- Carrying handle of a plate magazine: one hand lifts the full magazine by it, and it folds away so that plates can go in from the top.
- Datum: the pivot axis; mm.
- Pivots: a 4 mm stud on each side of the magazine, whose outer faces are 135.4 apart. A lock nut on each stud leaves 3.5 from that face.
- The magazine's top edge is 16 above the pivots; its walls reach 46.5 to front and back of them, and a back sheet 48.5, from 14 below the pivots downward.
- Load: 35 N, a full magazine.
- Bare or gloved hands, 70% ethanol.
- Each instrument has two magazines with one handle each, so 400 a year.

A strip bent into a U does the whole job, so the bail is laser-cut from 3 mm 5052 sheet, bent twice with a 3 mm inner radius, tumbled for smooth edges and powder coated.

The legs are 136 mm apart inside, 0.3 mm clear of the magazine at each side, and their 3 mm fits under the lock nuts with play to turn. The holes are 4.3 mm on 4 mm studs.

The grip's inner face is 61 mm from the pivots. Upright, that leaves 45 mm above the magazine's top edge for the fingers. The magazine's upper corner is 49 mm from the pivot, so the grip also swings past it and folds down behind.

The strip is 14 mm wide. With 35 N at mid-span, between legs 139 mm apart, the bending is 35 x 139 / 4 = 1220 N mm, or 58 MPa, about a third of the sheet's yield strength.

CAD program (CadQuery, mm):

```python
"""Bail."""

import cadquery as cq

SHAFT = (67.7, 46.5)
BAIL_R = 64
BAIL_T = 3

half = SHAFT[0] + 3.3
tip = -8
inner = BAIL_R - BAIL_T

# The section of a U bent from sheet, with an inner radius of one thickness.
bail = (
    cq.Workplane("XZ")
    .moveTo(half, tip)
    .lineTo(half, BAIL_R - 2 * BAIL_T)
    .tangentArcPoint((-2 * BAIL_T, 2 * BAIL_T))
    .lineTo(2 * BAIL_T - half, BAIL_R)
    .tangentArcPoint((-2 * BAIL_T, -2 * BAIL_T))
    .lineTo(-half, tip)
    .lineTo(BAIL_T - half, tip)
    .lineTo(BAIL_T - half, inner - BAIL_T)
    .tangentArcPoint((BAIL_T, BAIL_T))
    .lineTo(half - 2 * BAIL_T, inner)
    .tangentArcPoint((BAIL_T, -BAIL_T))
    .lineTo(half - BAIL_T, tip)
    .close()
    .extrude(7, both=True)
)

bail = bail.cut(cq.Workplane("YZ").circle(4.3 / 2).extrude(80, both=True))

result = bail
```
